Two halves of a small gear wheel have to be pushed apart in rotation with about 20 N mm, so that together they fill the pinion's tooth gaps. The spring lies flat between them, in a round recess 25 mm across and 1.2 mm deep, around an 8 mm journal. Each half has a 1.5 mm pin, 6.7 mm out from the centre and 3 mm to either side of the middle line. At assembly the halves can be offset by whole teeth, 6° each, before they mesh. After that they hardly move against each other. Warm and greased. There are two in each product, so 2,000 a year.

A single C of round wire fits the flat space. With 1 mm wire it lies in the 1.2 mm recess, and a mean radius of 11 mm makes it 23 mm across, clear of the recess wall.

The ends turn inward as two parallel legs, 3 mm long, that bear on the inner sides of the pins. At 6.7 mm from the centre, 20 N mm asks for 3 N. This C gives that when its ends close by about 2.1 mm, which is an offset of three teeth, 18°. So it is bent that much wider than it sits.

The wire is stressed most opposite the gap: 3 N x 17.7 mm / 0.098 mm³ = 540 MPa, which is easy for spring steel. Since it is wound far more than the halves ever move, the torque stays nearly constant. The bends into the legs have a 2 mm radius, gentle enough for the wire.

The model, in build123d:

```python
"""Wheel spring. Drawn wound up: its legs are hooked round the pins of the two halves and push them apart."""

from math import asin, cos, degrees, radians, sin, tan
from build123d import *

MODULE = 0.5
PRESSURE_ANGLE = 20
BACKLASH = 0.04
MASTER_TEETH = 60
CENTRE_PLAY = 0.1  # over the nominal centres: a wheel binds only 0.2 closer in, and its spring takes up the backlash
FLANK_GAP = BACKLASH + CENTRE_PLAY * tan(radians(PRESSURE_ANGLE))
C_WIRE = 1
C_RADIUS = 11
C_BEND = 2
C_LEG = 3
WHEEL_PIN = (1.5, 4)
WHEEL_PIN_X = 6.7
WHEEL_PIN_Y = 3
TAKE_UP = degrees(2 * FLANK_GAP / MODULE / MASTER_TEETH)
C_LEG_Y = WHEEL_PIN_Y - (WHEEL_PIN[0] + C_WIRE) / 2 + WHEEL_PIN_X * radians(TAKE_UP)
C_OPEN = degrees(asin((C_LEG_Y + C_BEND) / (C_RADIUS - C_BEND)))
C_TIP_X = (C_RADIUS - C_BEND) * cos(radians(C_OPEN)) - C_LEG


def polar(r, angle, *z):
    return (r * cos(radians(angle)), r * sin(radians(angle)), *z)


with BuildPart() as spring:
    with BuildLine():
        CenterArc((0, 0), C_RADIUS, C_OPEN, 360 - 2 * C_OPEN)
        for side in (1, -1):
            leg = Line((C_TIP_X, side * C_LEG_Y), (C_TIP_X + C_LEG, side * C_LEG_Y))
            TangentArc(leg @ 1, polar(C_RADIUS, side * C_OPEN), tangent=(1, 0))
    with BuildSketch(Plane((C_TIP_X, C_LEG_Y, 0), z_dir=(1, 0, 0))):
        Circle(C_WIRE / 2)
    sweep()

result = spring.part
```
